- The foot of a small sprung presser that seats bare glass fibre, 0.125 across, in a V-groove beside an electric arc.
- Datum: the arc; x along the fibre, z up from the fibre's axis.
- The presser's stem stands at x = 4.5. It ends in a shoulder 2.6 across at z = 2.06 and a spigot below it, 1.3 across and 0.8 long.
- The stem can turn freely, and its foot wanders 0.1 sideways.
- Groove block: from x = 2 to 8, its top at z = -0.02. From x = 7 outward it rises to z = 0.8, and the pad must not touch that step.
- Force: 0.16 N. The fibre is fed up to 4 mm lengthwise under this force.
- The foot is wiped with alcohol.
- Two in each machine, 3,000 a year.

Glass slides under this pad at every splice, a few millimetres from an arc. It therefore needs a face that neither wears into a track nor suffers from heat. Zirconia does both. The pad is pressed, fired and then lapped on its sole, so that it bears evenly along the fibre.

The sole's rim has a radius of 0.2, polished after the lapping. Bare glass slides under this rim, and a sharp edge could score it there, which weakens the splice. The radius leaves 3 - 2 × 0.2 = 2.6 of flat sole along the fibre.

The fibre stands 0.0625 + 0.02 = 0.08 above the block, so a flat sole touches only the glass.

It is round, 3 across, because the stem can turn. From x = 4.5 it reaches 6.0 at any angle, 1.0 short of the step. A 3 mm square turned by 45° would come within 0.4.

At 2 thick it has room for a blind hole 1.45 across and 1 deep, with 1 mm left under it. The hole leaves 0.075 round the spigot and 0.2 beyond its end for adhesive, while the shoulder sits on the pad's top and keeps it square.

The part in CadQuery (millimetres):

```python
"""Presser pad."""

import cadquery as cq

PAD_T = 2.0
PAD_D = 3.0


def make_presser_pad():
    """Its lapped sole presses the bare glass into the groove. Being round, it keeps 1 from the groove block's step however the stem turns.

    Drawn about its own axis, with the sole at z = 0; in the machine the sole's centre stands at x = 4.5, z = 0.06 from the arc.
    """
    return (
        cq.Workplane("XY")
        .circle(PAD_D / 2)
        .extrude(PAD_T)
        .faces("<Z")
        .edges()
        .fillet(0.2)  # polished after lapping, since bare glass slides under this rim
        .faces(">Z")
        .workplane()
        .hole(1.45, 1)  # for the stem's spigot
    )


result = make_presser_pad()
```
